- This gear swings a robot's pair of track arms. It takes torque from a reducer's shaft and turns a larger gear.
- Positions along its axis start at the outer end face of the first bearing.
- Mating gear: module 3, 29 teeth, 20° pressure angle, 72 mm centre distance, teeth from 13 to 50.
- Two drawn-cup needle bearings without inner rings, for a 45 mm journal, at 0–12 and 53–65. Each is good for 27 kN static.
- Reducer shaft: six splines, 26 × 32 × 6 mm, with a shoulder at 0.5 and its end at 42. A 32 × 6 mm washer is screwed on that end.
- The reducer's shaft must carry no side load.
- Peak torque 400 N·m, slow and reversing, in grease.
- Yearly need: 120.

Centre distance and module leave 144/3 − 29 = 19 teeth, enough to avoid undercut. At 400 N·m the tangential force is 400/0.0285 = 14 kN. Over a 35 mm face that gives about 14,000/(35 × 3 × 0.31) = 430 MPa at the tooth root.

The needles run straight on the journals, which must be as hard as the teeth. So the gear is hobbed from 16MnCr5 and case hardened, and both raceways are ground.

A 45 mm journal stands on each side of the teeth. The nearer bearing takes about 8 kN of the 14.9 kN tooth force, against its 27 kN. The splined bore slides on the reducer's shaft and takes torque only. A 34 mm recess behind the splines houses the end washer and leaves 0.2 mm of float.

CAD program (build123d, mm):

```python
"""Swing pinion. Z runs along its axis; the outer end face of the first bearing, the brief's zero, lies at Z = 102."""

import math
from functools import cache
from build123d import *

def polar(r, angle, about=(0, 0)):
    return about[0] + r * math.cos(math.radians(angle)), about[1] + r * math.sin(math.radians(angle))


SPLINE_BORE, SPLINE_D, SPLINE_WIDE = 26, 32, 6  # ISO 14, 6 x 26 x 32
LEAD_IN = 0.5
CARRIER_FROM = 155
SLEEVE_FILLET = 0.6
BRACKET_TO = 114
SWING_MODULE = 3
PINION_TEETH = 19
SWING_BACKLASH = 0.15
SWING_FROM = 115
PINION_RECESS = 144
PINION_TO = 150
PINION_JOURNAL = 45
NEEDLE_WIDE = 12
PINION_BEARINGS = (BRACKET_TO - NEEDLE_WIDE, CARRIER_FROM)
PINION_ENDS, PINION_FLOAT = (PINION_BEARINGS[0] + 0.5, PINION_BEARINGS[1] + NEEDLE_WIDE - 0.5), 0.2
CENTRE = ((0, 0),)
CUT = Mode.SUBTRACT


def outline(points, r=0):
    """A polygon with rounded corners; a third number on a point is its own radius."""
    area = sum(a[0] * b[1] - a[1] * b[0] for a, b in zip(points, [*points[1:], points[0]]))
    with BuildSketch() as sketch:
        Polygon(*[p[:2] for p in points][::1 if area > 0 else -1], align=None)
        for p in points:
            if radius := p[2] if len(p) > 2 else r:
                fillet(sketch.vertices().sort_by_distance((*p[:2], 0))[0], radius)
    return sketch.sketch


@cache
def gear_outline(module, teeth, backlash):
    """Involute teeth of 20 degrees, one of them on +X."""
    r, pressure = module * teeth / 2, math.radians(20)
    base, root, tip = r * math.cos(pressure), r - 1.25 * module, r + module
    involute = lambda a: math.tan(a) - a
    half = lambda q: math.degrees((math.pi * module / 2 - backlash) / (2 * r) + involute(pressure) - involute(math.acos(min(base / q, 1))))
    low = max(base, root)
    radii = [low + (tip - low) * (k / 4) ** 1.5 for k in range(5)]
    with BuildSketch() as sketch:
        with BuildLine():
            for k in range(teeth):
                a, step = 360 * k / teeth, 360 / teeth
                for side in (-1, 1):
                    Spline(*[polar(q, a + side * half(q)) for q in radii])
                    if root < base:
                        Line(polar(root, a + side * half(low)), polar(low, a + side * half(low)))
                ThreePointArc(polar(tip, a - half(tip)), polar(tip, a), polar(tip, a + half(tip)))
                ThreePointArc(polar(root, a + half(low)), polar(root, a + step / 2), polar(root, a + step - half(low)))
        make_face()
    return sketch.sketch


def pad(sketch, z0, z1, on=Plane.XY, mode=Mode.ADD):
    extrude(on.offset(z0) * sketch, amount=z1 - z0, dir=on.z_dir, mode=mode)


def pocket(sketch, z0, z1, on=Plane.XY):
    pad(sketch, z0, z1, on, CUT)


def boss(d, z0, z1, at=CENTRE, on=Plane.XY, mode=Mode.ADD):
    with Locations(*[on.location * Pos(u, v, (z0 + z1) / 2) for u, v in at]):
        Cylinder(d / 2, abs(z1 - z0), mode=mode)


def hole(d, z0, z1, at=CENTRE, on=Plane.XY):
    boss(d, z0, z1, at, on, CUT)


def bevel(d, wide, z, inward, at=CENTRE, on=Plane.XY):
    """A 90 degree cone at the mouth z of a hole; inward is the sign of the way into the metal."""
    deep = (wide - d) / 2
    with Locations(*[on.location * Pos(u, v, z + inward * deep / 2) for u, v in at]):
        Cone(*(wide / 2, d / 2)[::inward], deep, mode=CUT)


def seat(d, mouth, floor, at=CENTRE, on=Plane.XY):
    """A fitting bore with its lead-in."""
    hole(d, mouth, floor, at, on)
    bevel(d, d + 2 * LEAD_IN, mouth, 1 if floor > mouth else -1, at, on)


def turned(start, *steps):
    """A stepped round body along Z: from start, each step is (diameter, up to z). Outside corners are chamfered."""
    points, sizes = [(0, start)], [0, *[d for d, _ in steps], 0]
    for k, (d, end) in enumerate(steps):
        r, c = d / 2, min(LEAD_IN, (end - start) / 4)
        points += [(r - c, start), (r, start + c)] if d > sizes[k] + 3 * c else [(r, start)]
        points += [(r, end - c), (r - c, end)] if d > sizes[k + 2] + 3 * c else [(r, end)]
        start = end
    revolve(Plane.XZ * outline([*points, (0, start)]), Axis.Z)


def spline_star(tip=SPLINE_D / 2):
    """The corners of six straight-sided splines that meet in the middle."""
    half = SPLINE_WIDE / 2
    return [p for a in range(0, 360, 60) for p in (polar(half, a - 90, polar(tip, a)), polar(half, a + 90, polar(tip, a)), polar(SPLINE_WIDE, a + 30))]


def splined_bore(z0, z1):
    seat(SPLINE_BORE, z0, z1)
    pocket(outline(spline_star()), z0, z1)


@cache
def make_swing_pinion():
    """Runs between two needle bearings and floats on the reducer's splines, which pass it torque only."""
    (start, end), root = PINION_ENDS, SWING_MODULE * (PINION_TEETH - 3)
    with BuildPart() as part:
        pad(gear_outline(SWING_MODULE, PINION_TEETH, SWING_BACKLASH), SWING_FROM, PINION_TO)
        turned(start, (PINION_JOURNAL, end))
        fillet([e for e in part.edges().filter_by(GeomType.CIRCLE).filter_by_position(Axis.Z, SWING_FROM - 0.1, PINION_TO + 0.1) if e.radius < root / 2], SLEEVE_FILLET)
        splined_bore(start, end)
        hole(34, PINION_RECESS - PINION_FLOAT, end)
    return part.part


result = make_swing_pinion()
```
